Inside a door lock cylinder, two brass rotors meet end to end within a cam, and one loose piece must make all three turn together. That piece is yours.

Take the midpoint between the rotors as datum. Their ends stand 1.55 mm either side of it when the rotors are pushed in; each rotor can slide outward by up to 0.35. Each has a slot 3.2 mm wide, open right across its 12.92 mm diameter. The slot floor is an arc of 10 mm radius, 5.55 from the datum on the axis and curving back toward the datum at the rim. The cam's web, 2.5 thick and centred on the datum, has a slot 9.8 by 3.3 mm with 0.3 mm corner radii.

The torque is 1.2 Nm in both directions, from either rotor. The piece is put in with grease by hand and cannot be reached afterwards. The air is damp. Quantity: 20,000 a year.

A flat bar blanked from C45 strip is enough, since its outline does all the work. It is hardened and tempered so that its edges last, then zinc plated against the damp.

It is 3 mm thick and 9.5 wide, which leaves 0.2 mm of play in the rotors and 0.3 in the cam. It goes in easily by hand, at the price of about 3 degrees of swing either way between rotor and cam.

The length is 10.8 mm, 0.15 short of each slot floor when the rotors are pushed in. The ends have the floors' 10 mm radius, so they centre the bar, and 1.5 mm corners lead it in. About 1.7 mm of straight edge then remains inside each rotor. With both rotors out by 0.35 and the bar against one floor, 0.5 off the middle, the other rotor keeps only 0.85, so the peak pressure on the brass is 3 × 1,200 / (2 × 0.85 × 4.75²) = 94 MPa, still well below yield.

The part in OpenSCAD (millimetres):

```openscad
/*
Coupling bar. Its round ends lead it into the slots, and centre it on their floors.

The rotors' axis runs along y at half the bar's thickness; the midpoint between them is (0, 0, 1.5).
*/

$fn = 96;

BAR_T = 3;
BAR_W = 9.5;
BAR_L = 10.8;
BAR_CORNER_R = 1.5;
DRIVE_SLOT_R = 10;

module bar_outline() {
    intersection() {
        square([BAR_W, 2 * BAR_L], center = true);
        intersection_for(end = [1, -1])
            translate([0, end * (BAR_L / 2 - DRIVE_SLOT_R)])
                circle(r = DRIVE_SLOT_R, $fn = 360);
    }
}

module bar() {
    linear_extrude(height = BAR_T)
        offset(r = BAR_CORNER_R)
            offset(delta = -BAR_CORNER_R)
                bar_outline();
}

bar();
```
